A push button with a 6 x 6 mm plastic base sits on a circuit board and needs four terminals that connect it and hold it down. They leave two opposite sides of the base about 1 mm above the board, 4.5 mm apart along each side, and end on solder pads whose centres are 8 mm apart across the base. The base itself rests on the board and takes the finger's 1.6 N, so the terminals see only sideways pushes and the contact current of up to 50 mA. Sets needed in a year: 4,000.

Tinned brass strip, stamped and bent, conducts well, solders easily and is cheap in these numbers. The strip is 0.3 mm thick and 0.7 mm wide, ample for 50 mA.

Each leg leaves the base between 1 and 1.3 mm above the board, steps out, drops and turns outward into a flat foot. The drop stands 0.4 mm clear of the base, so the leg can give a little when the button is pushed sideways, and solder has room to rise behind it.

The feet lie flush with the underside of the base, so base and feet touch the board together. Each foot reaches from 3.4 to 4.5 mm off the button's centre. That puts its middle on the pad and leaves the joint in view for inspection.

As drawn, each leg stops at the side of the base, 3 mm off the button's centre, so it neither grips the plastic nor reaches the contacts inside, and can't yet connect the button or hold it down. Before the legs are made, the strip must run on to the contacts under the button, with at least 1 mm of its length moulded into the base.

CAD program (CadQuery, mm):

```python
"""Button legs."""

import cadquery as cq

BUTTON_W = 6
BUTTON_LEGS = (8, 4.5)

side, span = BUTTON_W / 2, BUTTON_LEGS[0] / 2 + 0.5
legs = (
    cq.Workplane("XZ")
    .workplane(offset=BUTTON_LEGS[1] / 2)
    .polyline(
        [
            (side, 1.3),
            (side, 1),
            (side + 0.4, 1),
            (side + 0.4, 0),
            (span, 0),
            (span, 0.3),
            (side + 0.7, 0.3),
            (side + 0.7, 1.3),
        ]
    )
    .close()
    .extrude(0.35, both=True)
    .mirror("YZ", union=True)
    .mirror("XZ", union=True)  # the two legs along each side of the base
)

result = legs
```
